The outer side of a robot's wrist reducer needs a lid that keeps its grease in and supports the 10 mm input shaft. Measured outward from the face of the reducer's fixed ring, an 85 mm register stands 2 mm proud, a 10 × 19 × 5 ball bearing lies from 0 to 5, a 10 × 17 × 3 lip seal from 6 to 9, a pulley starts at 10, and its belt passes overhead from 13. The eight M4 screws on a 75 mm circle that clamp the ring to its seat go through this part too, and they carry up to 180 Nm by friction. One per robot, 100 a year.

Bearing and seal share one axis, so this is a turned disc of 7075-T6, with its holes made on the mill.

The outside is 84.96 mm, which drops into the register and centres the shaft. It is 9 mm thick: enough for bearing and seal in a row, with 1 mm left to the pulley.

The bearing seat is 18.99 mm and 5 mm deep, a press fit. It steps down to a 17 mm bore that stops the outer ring and then holds the seal. The seal closes the shaft only: the disc goes on with sealant on the face that meets the ring, or grease creeps out round its rim.

The screw heads must be sunk. On top of a 9 mm disc a 4 mm head would reach 13 mm, where the belt runs. I counterbore 4.5 mm, which hides them and leaves 4.5 mm of metal to pass the clamping force on to the reducer's ring.

The screws decide the alloy. At a friction of 0.12, 180 Nm asks 180 / (8 × 0.0375 × 0.12) = 5000 N of each screw. That is more than grade 8.8 gives an M4, so the screws are 12.9 and pull about 7000 N. A 7 mm head round a 4.5 mm hole bears on 22.6 mm², which makes 310 MPa. 6061-T6 yields at about 275 MPa, so the heads would sink in and the clamping force would fade. So the disc is of 7075-T6, which yields at about 500 MPa. That also covers the smallest head that ISO 4762 allows: its face is 6.53 mm across, bears on 17.6 mm² and makes about 400 MPa.

The part in CadQuery (millimetres):

```python
"""Bend cap. z runs outward along the shaft from the wrist's pivot; the face of the reducer's fixed ring lies at z = 70."""

import cadquery as cq

PLAY = 0.04
TIGHT = 0.01
CLEAR = 4.5  # M4, ISO 273
HEAD = 7  # M4, ISO 4762
WAVE_25_D = 85
WAVE_25_CIRCLE = 75
WAVE_25_COUNT = 8

bore = (19 - TIGHT) / 2
rim = (WAVE_25_D - PLAY) / 2

# of 7075-T6: the screw heads press on it with 310 to 400 MPa
part = (
    cq.Workplane("XZ")
    .polyline([(bore, 70), (rim, 70), (rim, 79), (17 / 2, 79), (17 / 2, 75), (bore, 75)])
    .close()
    .revolve(360, (0, 0), (0, 1))
)

# lead-in chamfers on all outside corners; the bore's inner corner at z = 75 stays sharp
part = (
    part.edges("%CIRCLE")
    .filter(lambda e: e.radius() < 9 or abs(e.Center().z - 75) > 1)
    .chamfer(0.3)
)

# Clearance holes for cap screws, whose heads bear at 4.5 below the face.
part = (
    part.faces(">Z")
    .workplane(origin=(0, 0, 79))
    .polarArray(WAVE_25_CIRCLE / 2, 180 / WAVE_25_COUNT, 360, WAVE_25_COUNT)
    .cboreHole(CLEAR, HEAD + 1, 4 + 0.5)
)

result = part
```
